- Closes the side of a camera drone's left wing, between the deck above and a flat cover below, round two ducts with spinning rings.
- Datum: x from the drone's middle, y toward the tail, z up from the belly. Duct axes: x 108.5, y ±65.5.
- Deck: its 0.9 mm skirt ends at z 23.5, on a curve that rounds the ducts 58 to 68 mm from their axes. Its underside is at z 37, with 1.9 mm holes at (141.6, -114.6) and (149.9, 108.4) for 1.7 x 6 screws.
- Cover: 1 mm thick, underside at z 15.3 on the duct axes, rising 0.05 per mm outward. It is glued to the rim and screwed to the deck. Its duct walls have an outer radius of 51.0.
- Ring rollers reach down to z 19.7 at radius 55.9; their holders to z 21.7 at radius 59.2.
- The body's side is at x 32.5.
- Brushes against racks, in sun and drizzle. 2,000 a year.

The rim has to join two neighbours that are both thin, and look tidy in sunlight. I mould it in ASA, which stands up to sun.

The band slopes outward from the cover to the deck's skirt. That slope gives draft along z and leaves room inside for the ring's rollers and their holders.

At the top a tongue 1.5 mm high stands inside the skirt with 0.15 mm of play, so the rim backs the skirt when something knocks it from outside. At the bottom a 0.8 mm lip surrounds a rebate 1 mm deep, which takes the cover flush. A ledge behind the cover lets the cover's own screws clamp the rim too. The ledge is cut back to radius 51.2 at both ducts, to clear the cover's duct walls. Where the lip comes nearest to a duct, the cover's edge ends at 51.2 too and has no ledge to press on; there only the glue joins the two.

Two 3.6 mm bosses rise to the deck at the wing's outer corners, far from the body. Their pilot holes are 7 mm deep; the screws enter 5.1. If the holes ended there, some 9 mm of each boss below would be solid, about 4 mm thick on a band of about 1 mm, and would leave a sink mark on the outside. So each hole runs on as a core, 1.1 mm wide at its tip and nowhere wider than the pilot hole above, so that its pin draws out. It reaches down to z 23 in the front boss and to z 22.3 in the rear one, where the band lies lower; both keep about 1.2 mm of skin. The pins are slender, 14 to 15 mm long, so each is a separate steel pin that can be replaced, and the gates stay away from them. The walls round the cores are still up to about 2 mm thick, and the corners under their tips up to about 2.5 mm, so I give the outside a fine spark-eroded texture, VDI 3400 Ref 30, to hide the faint mark that remains. The band's slope lets the texture leave the mould without scuffing. The band ends at x 32.7, 0.2 mm from the body.

The model, in FreeCAD:

```python
"""Left rim."""

import math
import FreeCAD as App
import Part
from FreeCAD import Vector

SHELL_WALL = 0.9
CLEAR_WALL = 1.0
RIB = 0.9
DRAFT = 0.6
LEAN = math.tan(math.radians(DRAFT))
ROTOR_X, ROTOR_Y, BORE_R = 108.5, 65.5, 50
CREASE_Z, CEILING_Z = 23.5, 37
LIP_Z, LIP_RISE = 15.3, 0.05  # height on the rotor line, and slope
LIP_WIDTH, LIP_HEIGHT, TONGUE_HEIGHT = 0.8, 1.25, 1.5  # the band below the crease is a moulding of its own
COVER_PLAY, COVER_LEDGE = 0.2, 1.5  # the cover lies in a rebate of the rim, and clamps it to the shell
FRONT_ROOT = [((43, -113.5), (38, -124.5)), ((58, -111.8), (55, -122.8)), ((72, -112), (70, -123.8))]
FRONT_LOBE = [(-116, 54.2, 67.3), (-101, 52.6, 65.7), (-86, 52.2, 65.4), (-70, 52.2, 64.3), (-52, 52.2, 62.4),
              (-32, 52.2, 59.4), (-10, 52.2, 58.2), (12, 52.4, 58.7), (34, 54.4, 61.8), (52, 60, 68)]
WAIST = [((139, 1), (146, 2)), ((141, 17), (149.5, 15))]
REAR_LOBE = [(-36, 52.6, 60.8), (-15, 52.2, 58.2), (8, 52.8, 58.7), (28, 55.2, 61), (48, 56.5, 63.5), (68, 56.2, 65),
             (87, 54.6, 66), (108, 54, 65)]
REAR_ROOT = [((70, 108.6), (69, 121)), ((56, 107.4), (53, 119.7)), ((43, 107), (39, 119.5))]
GUSSET_X, GUSSET_Y = 34.6, ((-72, 70), (-108.5, 104))  # where the root facets end: at the lip, at the crease
HALF_WIDTH = 32.5
SMALL_PILOT = 1.35
SMALL_BOSS = 3.6
RIM_BOSSES = {-1: (59.2, -56), 1: (59.6, -46)}  # (radius, angle) about the front and the rear duct; they hold the wing's tips shut
RIM_PILOT = 7  # depth of their pilot holes
RIM_CORE_D, RIM_CORES = 1.1, {-1: 23, 1: 22.3}  # the holes run on to these heights, against sink marks; diameter at the tip


def polar(radius, angle, x=0, y=0):
    return x + radius * math.cos(math.radians(angle)), y + radius * math.sin(math.radians(angle))


def by_duct(radius, angle, end=-1):
    """A place about the front left duct, mirrored to the duct at that end."""
    x, y = polar(radius, angle, ROTOR_X, -ROTOR_Y)
    return x, -end * y


def lip_height(x):
    return LIP_Z + LIP_RISE * (x - ROTOR_X)


ENDS = (-1, 1)
DUCTS = [(ROTOR_X, end * ROTOR_Y) for end in ENDS]
RIM_SCREWS = [by_duct(*RIM_BOSSES[end], end=end) for end in ENDS]
WING_ROWS = [*FRONT_ROOT, *[(polar(lip, a, *DUCTS[0]), polar(crease, a, *DUCTS[0])) for a, lip, crease in FRONT_LOBE], *WAIST,
             *[(polar(lip, a, *DUCTS[1]), polar(crease, a, *DUCTS[1])) for a, lip, crease in REAR_LOBE], *REAR_ROOT]
LIP, CREASE = 0, 1
LIP_NORMAL = Vector(-LIP_RISE, 0, 1).normalize()


def spline(points, stations):
    curve = Part.BSplineCurve()
    curve.interpolate(Points=points, Parameters=stations)
    return curve.toShape()


def wing_plan(level, z, inset=0.0, root=None, knee=None, foot=28.0):
    """The left wing's outline at its lip or crease, drawn in by inset (root and knee: on its root facets) and closed at x = foot.
    At the lip, z counts from the lip's plane."""
    root = inset if root is None else root
    knee = root if knee is None else knee
    points = [Vector(*row[level]) for row in WING_ROWS]
    steps = [math.dist(a[CREASE], b[CREASE]) for a, b in zip(WING_ROWS, WING_ROWS[1:])]
    stations = [float(sum(steps[:k])) for k in range(len(points))]
    curve = spline(points, stations)
    inward = [Vector(0, 0, 1).cross(curve.tangentAt(s)) for s in stations]
    drawn = [p + n * inset for p, n in zip(points, inward)]
    knees = []
    for k, end, y in zip((0, -1), ENDS, GUSSET_Y[level]):
        along = (Vector(GUSSET_X, y, 0) - points[k]).normalize()
        across = Vector(0, 0, end).cross(along)
        band = Vector(0, 0, 1).cross(inward[k])
        drawn[k] = drawn[k] + band * ((root - inward[k].dot(across) * inset) / band.dot(across))
        knees.append(drawn[k] + along * ((y - end * knee - drawn[k].y) / along.y))

    def lift(p):
        return Vector(p.x, p.y, z + (lip_height(p.x) if level == LIP else 0))

    closing = [lift(p) for p in (drawn[-1], knees[1], Vector(foot, knees[1].y, 0), Vector(foot, knees[0].y, 0), knees[0], drawn[0])]
    band = spline([lift(p) for p in drawn], stations)
    return Part.Wire([band, *(Part.makeLine(a, b) for a, b in zip(closing, closing[1:]))])


def cover_plan(z, inset, foot):
    """The opening inside the rim's lip, drawn in by inset."""
    return Part.Face(wing_plan(LIP, z, LIP_WIDTH + inset, 1.2 + inset, 1.5 + inset, foot))


def posts(spots, d, tip, root):
    """Drafted posts or cored holes: diameter d at height tip, growing toward height root."""
    radii = (d / 2, d / 2 + abs(root - tip) * LEAN)
    if tip > root:
        radii = radii[::-1]
    cones = []
    for x, y in spots:
        base = Vector(x, y, min(tip, root))
        cone = Part.makeCone(*radii, abs(root - tip), base)
        # The seam faces away from the duct, into the wall
        outward = math.degrees(math.atan2(y - math.copysign(ROTOR_Y, y), x - ROTOR_X))
        cone.rotate(base, Vector(0, 0, 1), outward)
        cones.append(cone)
    return cones


def pilots(spots, d, mouth, floor, lead_in=0.3):
    """Cored holes for screws, open at the top, with a lead-in."""
    holes = posts(spots, d - (mouth - floor) * LEAN, floor, mouth)
    for x, y in spots:
        holes.append(Part.makeCone(d / 2 + lead_in, d / 2 - lead_in / 3, 0.4, Vector(x, y, mouth), Vector(0, 0, -1)))
    return holes


def make_rim_left():
    tongue = SHELL_WALL + 0.15
    room = Part.makeLoft([wing_plan(LIP, LIP_HEIGHT, 0, 0.45, 0.5, 30),
                          wing_plan(CREASE, CREASE_Z, tongue + 1.1, knee=3.6, foot=30),
                          wing_plan(CREASE, CREASE_Z + 2, tongue + 1.05, knee=3.55, foot=30)], True, True)
    above = Part.makeBox(400, 400, 60, Vector(-200, -200, 0))
    above.Placement = App.Placement(Vector(ROTOR_X, 0, LIP_Z) + LIP_NORMAL * (CLEAR_WALL + RIB),
                                    App.Rotation(Vector(0, 0, 1), LIP_NORMAL))
    room = room.common(above)
    for plinth in posts(RIM_SCREWS, SMALL_BOSS + 0.6, CREASE_Z + 1, LIP_Z):  # a plinth for each boss
        room = room.cut(plinth)

    rim = Part.makeLoft([wing_plan(LIP, 0), wing_plan(CREASE, CREASE_Z)], True, True)  # its outside is textured, VDI 3400 Ref 30
    rim = rim.fuse(Part.makeLoft([wing_plan(CREASE, CREASE_Z, tongue),
                                  wing_plan(CREASE, CREASE_Z + TONGUE_HEIGHT, tongue + 0.2)], True, True)).removeSplitter()
    rim = rim.common(Part.makeBox(200, 400, 60, Vector(HALF_WIDTH + 0.2, -200, 0)))
    rim = rim.cut(room)
    for boss in posts(RIM_SCREWS, SMALL_BOSS, CEILING_Z, CREASE_Z):
        rim = rim.fuse(boss)
    rim = rim.removeSplitter()
    for hole in pilots(RIM_SCREWS, SMALL_PILOT, CEILING_Z, CEILING_Z - RIM_PILOT):
        rim = rim.cut(hole)
    for end, spot in zip(ENDS, RIM_SCREWS):
        rim = rim.cut(posts([spot], RIM_CORE_D, RIM_CORES[end], CEILING_Z)[0])
    # Rebate for the cover; its ledge gives way to the ducts
    rim = rim.cut(cover_plan(-1, 0, 30).extrude(Vector(0, 0, CLEAR_WALL + 1)))
    rim = rim.cut(cover_plan(0, COVER_LEDGE, 30).extrude(Vector(0, 0, CLEAR_WALL + RIB + 0.5)))
    for x, y in DUCTS:
        duct = Part.makeCylinder(BORE_R + CLEAR_WALL + COVER_PLAY, CREASE_Z, Vector(x, y, 0))
        duct.rotate(Vector(x, y, 0), Vector(0, 0, 1), 180)  # keeps the seam off the ledge
        rim = rim.cut(duct)
    return rim


result = make_rim_left()
Part.show(result)
```
